A floor-standing machine cabinet has two steel side frames built of 40 mm square members. This piece ties them together and carries floors, shelves and mounting plates.

- It spans between the frames' facing sides, which are 617 mm apart.
- Where it meets level 40 mm members, the tops must be flush. Sheets rest on it, and 6 mm plates butt against its side, flush with its top.
- Worst load: 410 N at mid-span, from a loaded work table. Sag there must stay below 0.3 mm.
- The joints to the frames are permanent and closed all round.
- Indoor workshop use, with transport between sites.
- 1,320 a year, eleven in each machine.

The piece is a short beam with closed ends, so I use square tube in mild steel S235, 40 × 40 × 2 mm, sawn square to 617 mm. The 40 mm height brings its top level with the side members without packing, and its flat side gives the mounting plates an edge to be welded to.

Taken as simply supported, 410 N at mid-span gives 410 × 617 / 4 = 63 N m. With a section modulus of about 3,470 mm³ that is 18 MPa, or about 20 MPa where the vent hole weakens the lower wall, and the sag is 0.14 mm. Welded ends reduce both.

Welding closes the tube at both ends. A 6 mm hole through one wall at mid-length lets the hot air out, so that it does not blow through the last of the weld. There are no other holes, so one sawn and drilled piece serves all eleven places.

CAD program (CadQuery, mm):

```python
"""Cross member."""

import cadquery as cq

HALF = 350
SKIN = 1.5
INSIDE = HALF - SKIN
TUBE, TUBE_WALL = 40, 2  # welded frame
BAY = INSIDE - TUBE


def frame_tube(long):
    """Square tube along y from 0, with a vent for welding."""
    bore_size = TUBE - 2 * TUBE_WALL
    bore = (
        cq.Workplane("XZ")
        .rect(bore_size, bore_size)
        .extrude(-long)
        .edges("|Y")
        .fillet(TUBE_WALL)
    )
    vent = cq.Workplane("XY", origin=(0, long / 2, -TUBE / 2)).circle(6 / 2).extrude(TUBE_WALL)
    return (
        cq.Workplane("XZ")
        .rect(TUBE, TUBE)
        .extrude(-long)
        .edges("|Y")
        .fillet(2 * TUBE_WALL)
        .cut(bore)
        .cut(vent)
    )


member = frame_tube(2 * BAY)

result = member
```
